- Keeps coffee grounds out of the upper chamber while the brew passes through.
- Datum: the underside of its rim.
- Chamber: a recess 73.6 mm across and 0.6 mm deep takes the rim flush, and backs it from 66 mm outward.
- A rubber ring with a 63.5 mm bore presses the rim up from below.
- The coffee cup, 71 mm wide and filled level, starts 3 mm below the datum. The part may dip slightly into it.
- If grounds clog it, up to about 4 bar pushes it upward: about 1,370 N over 66 mm.
- Coffee at 120 °C; taken out and scrubbed by the user.
- Must interchange with 73 mm spares.
- Made 200,000 times a year, plus spares.

A flat plate would not survive clogging. At 0.6 mm thick, and with a rim that the rubber lets tilt, simple bending gives 1.24 × 0.4 × 33² / 0.6² = 1,500 MPa, far above the yield of stainless 304. So the plate is domed 5 mm downward, against the thrust. With a radius near 120 mm, the membrane stress is about 0.4 × 120 / (2 × 0.6) = 40 MPa, before the effect of holes and rim bend. The dome dips 2 mm into the coffee.

The rim stays flat for the seal, 73 mm across and 0.6 thick, flush in its recess.

There are 217 holes of 0.9 mm, 3 mm apart in rings. They are wider than the sheet is thick, so the punches last. The plate is pierced and blanked flat, then domed, tumbled and passivated. Stainless stands repeated scrubbing.

CAD program (CadQuery, mm):

```python
"""Filter plate."""

from math import cos, pi, sin, tan
import cadquery as cq

FILTER_D, FILTER_T, FILTER_HOLE, FILTER_STEP, FILTER_RINGS = 73, 0.6, 0.9, 3, 8
DISH_H = 5
DISH = [(31, 0, 2.4), (29, -2, 2.4), (15, -DISH_H, 120), (0, -DISH_H)]  # domed against the coffee's thrust: (radius, height, bend radius)


def rings(step, count):
    """Centres of a perforation: one hole, then rings of 6, 12, 18 and so on."""
    return [(0, 0)] + [(k * step * cos(pi * i / (3 * k)), k * step * sin(pi * i / (3 * k))) for k in range(1, count + 1) for i in range(6 * k)]


def sheet_shell(inside, thickness):
    """The turned wall that lies outside a line of (r, z, inner radius), which runs from the rim down."""
    points = [cq.Vector(p[0], p[1]) for p in inside]
    headings = [(b - a).normalized() for a, b in zip(points, points[1:])]
    across = [cq.Vector(-h.y, h.x) * thickness for h in headings]  # from the inside to the outside

    # start and end of each bend, on the inside and on the outside
    inner, outer = [], []
    for i, (_, _, radius) in enumerate(inside[1:-1]):
        before, after = headings[i], headings[i + 1]
        setback = radius * tan(before.getAngle(after) / 2)
        start = points[i + 1] - before * setback
        end = points[i + 1] + after * setback
        inner.append((start, end))
        outer.append((start + across[i], end + across[i + 1]))

    profile = cq.Workplane("XZ").moveTo(points[0].x, points[0].y)
    for start, end in inner:
        profile = profile.lineTo(start.x, start.y).tangentArcPoint((end.x, end.y), relative=False)
    profile = profile.lineTo(points[-1].x, points[-1].y)

    foot, rim = points[-1] + across[-1], points[0] + across[0]
    profile = profile.lineTo(foot.x, foot.y)
    for start, end in reversed(outer):
        profile = profile.lineTo(end.x, end.y).tangentArcPoint((start.x, start.y), relative=False)
    return profile.lineTo(rim.x, rim.y).close().revolve(360, (0, 0, 0), (0, 1, 0))


def filter_line():
    return [(FILTER_D / 2, FILTER_T), *((r, z + FILTER_T, *bend) for r, z, *bend in DISH)]


holes = (
    cq.Workplane("XY")
    .pushPoints(rings(FILTER_STEP, FILTER_RINGS))
    .circle(FILTER_HOLE / 2)
    .extrude(-2 * DISH_H)
)
plate = sheet_shell(filter_line(), FILTER_T).cut(holes)

result = plate
```
